In a step ladder's folding spreader this bar joins the rear rail to the knee, 289 mm away, and pulls with up to 165 N. At the rail the 5 mm end of a pin is fixed in it; at the knee it turns on a 9 mm shoulder, squeezed with 1,060 N between an 18 mm disc spring and a 20 mm washer, whose friction holds the ladder open or shut. When the spreader locks, a stop lands on the bar's upper edge 80 mm from the knee. Both sides of the ladder need one, 40,000 a year, and the shoulder of the knee pin leaves 3 mm for the bar.

Nothing here needs a shaped section: the bar must be flat for the spring and the washer, and straight along the edge where the stop lands. It is blanked from 3 mm 5052-H32 strip, with both holes pierced in the same compound die, which keeps their distance constant.

The width of 20 mm gives the 18 mm spring a full seat. The ends are rounded about the pins, so they sweep no more room than the width as the knee folds.

The holes differ because the pins do. The rail end has 5.1 mm for a fixed tail, and the knee end 9.2 mm so that the shoulder turns freely. At the larger hole the pull is light: 165 N over 10.8 x 3 mm is 5 MPa. The outline is the same from either face, so one part serves left and right.

CAD program (CadQuery, mm):

```python
"""Rear link."""

from math import cos, hypot, radians, tan
import cadquery as cq

LEAN, REAR_LEAN = 15, 17.5
HINGE_HEIGHT, HINGE_BACK = 1962, 13  # HINGE_BACK lies behind the front rails
SPREADER_HEIGHT, FRONT_PIN = 1065, 40  # FRONT_PIN lies forward of the front rail's back
LINK_WIDTH = 20
LINK_T = 3
PAST_CENTRE = 2.5  # the locked knee lies so far under the line of the rail pins
PIN_PLAY = 0.2
TAIL_HOLE = 5.1
KNEE_RIVET_D = 9


def pin_x(lean, x):
    """How far forward of the hinge a spreader pin lies, x in front of the hinge within its leaning frame."""
    return x / cos(radians(lean)) - (HINGE_HEIGHT - SPREADER_HEIGHT) * tan(radians(lean))


PIN_A = pin_x(-LEAN, FRONT_PIN + HINGE_BACK)
PIN_B = pin_x(REAR_LEAN, 0)  # the rear spreader pin lies in line with the hinge
LINK = hypot((PIN_A - PIN_B) / 2, PAST_CENTRE)

result = (
    cq.Workplane("XY")
    .slot2D(LINK + LINK_WIDTH, LINK_WIDTH)
    .moveTo(-LINK / 2, 0)
    .circle(TAIL_HOLE / 2)
    .moveTo(LINK / 2, 0)
    .circle((KNEE_RIVET_D + PIN_PLAY) / 2)
    .extrude(LINK_T)
)
```
